This roller is the soft link between a ceiling fan and its hook: it sits on a steel sleeve 12 mm across and 22 mm long, between two plates 22 mm apart, and lies in the bend of a hook of 9 mm round wire with a 10 mm inside radius. It carries the 54 N weight of the fan for years and a 250 N proof load, lets the fan swing to plumb, keeps motor hum out of the ceiling, and must stop the fan from twisting on the hook under 0.7 N·m. The yearly need is 100,000.

Hum and a standing load ask for rubber, here EPDM. The roller is 22 mm long, to fill the space between the plates, with a 12 mm bore for the sleeve.

A groove round its middle, 20 mm across at the root, matches the hook's 10 mm inside radius and leaves 4 mm of rubber over the sleeve. It is 10 mm wide with a rounded bottom, so the 9 mm wire lies in it with 0.5 mm to spare on each side. The fan's weight presses with about 54 / (9 × 20) = 0.3 MPa.

Flanges 32 mm across and about 6 mm thick stand on both sides of the wire. The hook's two legs are 29 mm apart, so 0.7 N·m pushes on the flanges with about 24 N.

The groove would lock a mould that opened along the axis. The grommet is therefore compression moulded with the parting through its axis, and a pin forms the bore.

The model, in OpenSCAD:

```openscad
// Hanger grommet.

$fn = 96;

ROD_D = 22;
GROMMET_D = 32;
GROMMET_ROOT = 20;
GROMMET_BORE = 12;
HOOK_WIRE = 9;

bore = GROMMET_BORE / 2;
flange = GROMMET_D / 2;
root = GROMMET_ROOT / 2;
half = ROD_D / 2;
groove = HOOK_WIRE / 2 + 0.5;

root_r = groove - 0.5;
lip_r = 1;
rim_r = 1.5;

// Points of a quarter arc about c, from angle a to angle b
function arc(c, r, a, b, n = $fn / 4) =
    [for (i = [0 : n]) let (t = a + (b - a) * i / n) c + r * [cos(t), sin(t)]];

// Upper half of the section, from the bore to the bottom of the groove
side = concat(
    [[bore, half]],
    // Outer rims
    arc([flange - rim_r, half - rim_r], rim_r, 90, 0),
    // Lips of the groove
    arc([flange - lip_r, groove + lip_r], lip_r, 0, -90),
    // Root of the groove
    arc([root + root_r, groove - root_r], root_r, 90, 180)
);

rotate_extrude()
    polygon(concat(
        side,
        [for (i = [len(side) - 1 : -1 : 0]) [side[i][0], -side[i][1]]]
    ));
```
